Five leads enter a drone's electronics cover through a notch in its 2 mm plastic wall. We need the piece that closes the notch round them against crop spray and a washing hose.

The datum is the middle of the notch's open lower edge. The notch is 44 mm wide there and 44 mm deep. Its sides close in by 3° each, and its upper corners have 3 mm radii. The cover's rim, and this piece with it, presses on a foam gasket.

- One supply lead, just over 3.7 mm thick, at 9 mm left, 24 mm up.
- Four antenna leads at 8 mm left and right, 39 mm up, and 16 mm left and right, 22 mm up, each just over 1.6 mm thick.
- The leads come finished, with plugs that are wider than the leads.
- The cover is lowered over it last, and must not push it out of the notch.
- Yearly need: 3,000.

The piece has to press on the notch's edge and on every lead, so it is soft EPDM, moulded in a closed tool with pins for the five holes. These are 3.7 and 1.6 mm wide, a little under the leads' sizes.

Its core is as thick as the wall, 2 mm, and 0.5 mm larger than the notch at the sides and top. Because the notch tapers, pushing the seal in wedges it tight. A lip on each face, 1.5 mm thick, reaches 1.5 mm past the notch's edge. The wall sits in the groove between the lips, which holds the seal while the cover is lowered.

The lower edge is flat and level with the cover's rim, so both meet the gasket together. The lips also make the holes 5 mm long, against 2 mm in the wall alone, and that gives each lead more length to seal on.

The leads' plugs don't pass through holes that are closed all round. So after moulding, each hole is slit with a blade through the full 5 mm: from the two holes at 39 mm up to the top edge, and from the other three down to the lower edge. That way no slit runs into another hole. A finished lead is then pressed in sideways, and the notch's sides squeeze the slits shut. The blade takes no rubber away; the program draws its cut 0.1 mm wide.

The part in FreeCAD (millimetres):

```python
"""Nose seal."""

from math import radians, tan

import FreeCAD as App
import Part
from FreeCAD import Vector

BOTH = (1, -1)
SEAL_LIP = 1.5
SEAL_SQUEEZE = 0.5
LEAD_SEAT = 3.7
COAX_HOLE = 1.6
SLIT = 0.1  # a blade's cut, made after moulding: it takes no rubber away, and has a width only in the drawing
SLIT_UP_FROM = 30  # holes above this height are slit to the top edge, the others to the lower edge
SKIN = 2

# its notch, and its holes by name: across, from the notch's mouth, diameter
WIDE, DEEP = 44, 44
HOLES = {"lead": (-9, 24, LEAD_SEAT)} | {(sx, sy): (sx * x, z, COAX_HOLE) for sx in BOTH for sy, x, z in ((1, 8, 39), (-1, 16, 22))}
THICK = SKIN + 2 * SEAL_LIP


def notch(z, height, more=0):
    low = WIDE / 2 + more
    high = low - DEEP * tan(radians(3))
    top = DEEP + more
    points = [Vector(low, 0, z), Vector(high, top, z), Vector(-high, top, z), Vector(-low, 0, z)]
    body = Part.Face(Part.makePolygon(points + points[:1])).extrude(Vector(0, 0, height))
    corners = [e for e in body.Edges if e.BoundBox.ZLength > height / 2 and e.CenterOfMass.y > top / 2]
    return body.makeFillet(3 + more, corners)


def slit(x, y):
    """The cut from a hole to the seal's edge, through which a finished lead is pressed in."""
    edge = DEEP + SEAL_LIP + 1 if y > SLIT_UP_FROM else -1
    return Part.makeBox(SLIT, abs(edge - y), THICK, Vector(x - SLIT / 2, min(y, edge), -THICK / 2))


rubber = notch(-SKIN / 2, SKIN, SEAL_SQUEEZE)
lips = [notch(z, SEAL_LIP, SEAL_LIP) for z in (SKIN / 2, -THICK / 2)]
rubber = rubber.multiFuse(lips).removeSplitter()

for x, y, d in HOLES.values():
    rubber = rubber.cut(Part.makeCylinder(d / 2, THICK, Vector(x, y, -THICK / 2)))
for x, y, _ in HOLES.values():
    rubber = rubber.cut(slit(x, y))

result = rubber
Part.show(result)
```
